- The tank of a diesel generator set lies flat in the skid, under the machine. This part leads the fuel nozzle's jet down into it.
- Datum is the top of the tank's lid, 3 mm steel, with a hole of 66 mm for the fuel.
- The operator fills through a side door. The lower lip of the door's opening lies 264.5 mm above the datum and 120 mm to the side of the filler's axis. The cap's grip should stand above that lip.
- Cap: screwed, M76 x 2, 18 mm deep. Its grip begins 8 mm above the rim.
- The joint with the lid must hold fuel.
- Diesel inside, damp air outside.
- One per set, 400 a year.

The cap has to come up to the door, so the neck is a straight pipe 260 mm high. Its rim ends 4.5 mm under the door's lip, and the cap's grip stands above it.

I take drawn tube of S235, 76 mm outside and 66 mm inside. It is welded to the lid and painted, with the thread masked. The bore continues the lid's hole without a step. The outside is already the thread's diameter, so the lathe only faces the ends and cuts the top. From solid bar, three quarters of the metal would become chips: (66/76)² = 0.75.

- **Thread:** M76 x 2 over the top 20 mm, for a cap that is 18 mm deep.
- **Groove below it:** 5 mm wide and 73 mm across, where the threading tool runs out. It leaves 3.5 mm of the tube's 5 mm wall.
- **Rim:** a 1.5 mm chamfer starts the cap.

The part in OpenSCAD (millimetres):

```openscad
// Filler neck.

$fn = 96;

FILLER_D = 76;
FILLER_BORE = 66;
FILLER_H = 260;
FILLER_THREAD = 20;
FILLER_RELIEF = [5, 73];

module filler_neck() {
    r = FILLER_D / 2;
    wide = FILLER_RELIEF[0];
    root = FILLER_RELIEF[1];
    low = FILLER_H - FILLER_THREAD;

    rotate_extrude()
        polygon([
            [FILLER_BORE / 2, 0],
            [r, 0],
            [r, low - wide],
            [root / 2, low - wide],
            [root / 2, low],
            [r, low],
            [r, FILLER_H - 1.5],
            [r - 1.5, FILLER_H],
            [FILLER_BORE / 2, FILLER_H]
        ]);
}

filler_neck();
```
